Datum: foot of the inner face, on the cut line; x outward, y to the rear, z up.

- Job: carries the left ends of three rods over the table of a hand scribing tool, and stops the carriage.
- Slide rod: 7.99 mm, at y 16.5, z 60, reaching x = 10. It must be locked here. A flush cap, 14.95 x 4.5 mm, closes the outside.
- Two steering rods with 5.95 mm ends, at y ±5.78, z 18.5, reaching x = 9.75. The rear one stays; the front one lifts out upwards by hand.
- Base: 4.5 mm holes for M4 screws from below at x 7.5, y -8 and 18.5. The screws reach 6.5 mm in.
- Carriage: passes overhead at 10.3 mm radius about the slide rod. Tipped back, it rests on a vertical face 10 mm behind that rod's axis, and a finger hooks round at x = 16.5.
- Loads: 50 N up and 20 N sideways at the slide rod; 20 N along it.
- 300 a year.

Three rod seats must stay in line with each other, so one block of 6061-T6 is milled and these seats are cut in one set-up.

It is 15 mm thick, which lets the carriage's finger pass outside. With 20 N along the rod and 50 N up, the two foot screws share about 20 x 60 / 7.5 + 50 = 210 N, little for M4.

The top is a 10 mm crown round the slide rod, 0.3 mm under the passing carriage. The back drops straight from it and forms the rest for the tipped carriage. An M3 set-screw hole runs through the crown at mid-thickness, so a 6 mm screw locks the rod and ends flush.

The rear steering rod has a blind 6 mm seat, 10 mm deep. The front one has a 6 mm notch, open at a step 21.5 mm up, so the rod lifts out but cannot move sideways. The front face leans back above the step, with a 6 mm radius at its root for the end mill.

The model, in FreeCAD:

```python
"""Left upright."""

from math import cos, radians, sin, tan
import FreeCAD as App
import Part
from FreeCAD import Vector

BREAK = 0.3  # broken edges
UPRIGHT_T, UPRIGHT_FRONT, CROWN_R, LEAN = 15, -16, 10, 11
STEP_Z, STEP_CHAMFER, ROOT_R = 21.5, 2, 6
FOOT_YS = (-8, 18.5)
FOOT_SCREW = 4
FOOT_CORE, FOOT_TAPPED, FOOT_DRILLED = 3.3, 9.5, 12
SET_SCREW = 3
SET_ANGLE = 20
CAP_D = 15
CAP_T = 4.5
ROD_D = 8
ROD_Y = 16.5
ROD_Z = 60
BAR_D = 6.5
BAR_Z = 18.5
BAR_SEAT = 6
BAR_GAP = 5.06
BAR_Y = (BAR_GAP + BAR_D) / 2
SEAT_DEEP, SEAT_PILOT, SEAT_DRILLED = 10, 5.8, 10.6


def upright_outline():
    """In (y, z): a low step, a leaning front and a crown round the slide rod."""
    back = ROD_Y + CROWN_R
    lean = Vector(0, sin(radians(LEAN)), cos(radians(LEAN)))
    brow = Vector(0, ROD_Y - CROWN_R * cos(radians(LEAN)), ROD_Z + CROWN_R * sin(radians(LEAN)))
    root = Vector(0, brow.y - (brow.z - STEP_Z) * tan(radians(LEAN)), STEP_Z)

    # root fillet, tangent to the leaning front and the step
    trim = ROOT_R * tan(radians(90 - LEAN) / 2)
    root_top = root + lean * trim
    root_front = root - Vector(0, trim, 0)
    centre = root_front + Vector(0, 0, ROOT_R)
    root_mid = centre + (root - centre).normalize() * ROOT_R

    crown_start = Vector(0, back, ROD_Z)
    step = Part.makePolygon([
        root_front,
        Vector(0, UPRIGHT_FRONT + STEP_CHAMFER, STEP_Z),
        Vector(0, UPRIGHT_FRONT, STEP_Z - STEP_CHAMFER),
        Vector(0, UPRIGHT_FRONT, 0),
        Vector(0, back, 0),
        crown_start,
    ])
    crown = Part.Arc(crown_start, Vector(0, ROD_Y, ROD_Z + CROWN_R), brow).toShape()
    front = Part.LineSegment(brow, root_top).toShape()
    fillet = Part.Arc(root_top, root_mid, root_front).toShape()
    return Part.Face(Part.Wire(step.Edges + [crown, front, fillet]))


def notch_outline():
    """In (y, z): round at the bottom, open above the step."""
    r = BAR_SEAT / 2
    top = 2 * STEP_Z - BAR_Z
    left = Vector(0, -BAR_Y - r, BAR_Z)
    right = Vector(0, -BAR_Y + r, BAR_Z)
    sides = Part.makePolygon([right, Vector(0, right.y, top), Vector(0, left.y, top), left])
    seat = Part.Arc(left, Vector(0, -BAR_Y, BAR_Z - r), right).toShape()
    return Part.Face(Part.Wire(sides.Edges + [seat]))


def make_upright(side):
    """Origin: foot of the inner face, on the cut line. side: -1 left, 1 right.

    x runs to the right here, so the left upright lies at minus x: the brief's outward x with its sign turned.
    """
    outward = Vector(side, 0, 0)
    upright = upright_outline().extrude(outward * UPRIGHT_T)
    end_edges = [e for e in upright.Edges
                 if min(abs(e.CenterOfMass.x), abs(e.CenterOfMass.x - side * UPRIGHT_T)) < 1e-4]
    upright = upright.makeChamfer(BREAK, end_edges)

    for (y, z), d, depth in (((ROD_Y, ROD_Z), ROD_D, UPRIGHT_T), ((BAR_Y, BAR_Z), BAR_SEAT, SEAT_DEEP),
                             ((BAR_Y, BAR_Z), SEAT_PILOT, SEAT_DRILLED)):
        upright = upright.cut(Part.makeCylinder(d / 2, depth, Vector(0, y, z), outward))

    # open notch for the guide rod
    upright = upright.cut(notch_outline().extrude(outward * SEAT_DEEP))

    cap_seat = Part.makeCylinder(CAP_D / 2, CAP_T, Vector(side * UPRIGHT_T, ROD_Y, ROD_Z), outward * -1)
    upright = upright.cut(cap_seat)

    for y in FOOT_YS:
        foot = Vector(side * UPRIGHT_T / 2, y, 0)
        upright = upright.cut(Part.makeCylinder(FOOT_SCREW / 2, FOOT_TAPPED, foot))
        upright = upright.cut(Part.makeCylinder(FOOT_CORE / 2, FOOT_DRILLED, foot))
    return upright


blank = make_upright(-1)

# set screw hole, from the rod's axis out through the crown
set_screw_dir = Vector(0, -sin(radians(SET_ANGLE)), cos(radians(SET_ANGLE)))
set_screw_hole = Part.makeCylinder(SET_SCREW / 2, CROWN_R + 1, Vector(-UPRIGHT_T / 2, ROD_Y, ROD_Z), set_screw_dir)

result = blank.cut(set_screw_hole)
Part.show(result)
```
